Stripped copper cables from 6 AWG, with strands about 1.5 mm thick, to 300 kcmil, about 16 mm across, are pressed into an aluminium terminal by this screw, tightened with 42 N m from the front. Measured from the floor of the terminal's 19 mm round bore, its M18 x 1.5 thread starts at 38 mm, at the terminal's top, and ends 5 mm above the floor. The screw must hold the thickest cable and still catch a single strand of the thinnest, through years of heating and cooling at 225 A; three terminals a box make 4,500 screws a year.

One screw has to close from 16 mm down to less than one strand. The thread stops 5 mm above the bore's floor, and so would a plain end. The nose is therefore a 45 degree cone, 5 mm long, with an 8 mm flat. It fits into the round bore and comes within 1 mm of the floor.

The length is 32 mm. On the thickest cable 17 mm of thread still engage; fully closed, the screw lies 5 mm below the terminal's top.

The 10 mm hexagon socket is 12 mm deep, with a pilot hole 2 mm deeper to take the broach's chips. Round the socket, 42 N m gives about 69 MPa of shear at the thread's root, which 6061-T6 carries.

The same metal as the terminal expands with it, so heating loosens the grip less than with a steel screw. The screw is turned, threaded and broached, then tinned so that aluminium does not seize on aluminium.

CAD program (CadQuery, mm):

```python
"""Phase set screw. z = 0 is the flat of its nose, not the bore's floor; the socket is at the top."""

from math import cos, radians, tan
import cadquery as cq

screw = 18
screw_l = 32
nose = 5
key = 10
socket = 12
CHIP_ROOM = 2
SCREW_CHAMFER = 1

floor = screw_l - socket - CHIP_ROOM
part = (
    cq.Workplane("XY")
    .circle(screw / 2)
    .extrude(screw_l)
    .faces("<Z")
    .edges()
    .chamfer(nose)
    .faces(">Z")
    .edges()
    .chamfer(SCREW_CHAMFER)
)
hexagon = (
    cq.Workplane("XY")
    .workplane(offset=screw_l)
    .polygon(6, key / cos(radians(30)))
    .extrude(-socket)
)
# pilot hole of the socket
pilot = (
    cq.Workplane("XZ")
    .moveTo(0, floor - key / 2 / tan(radians(59)))
    .lineTo(key / 2, floor)
    .lineTo(key / 2, floor + CHIP_ROOM)
    .lineTo(0, floor + CHIP_ROOM)
    .close()
    .revolve(360, (0, 0, 0), (0, 1, 0))
)

result = part.cut(hexagon).cut(pilot)
```
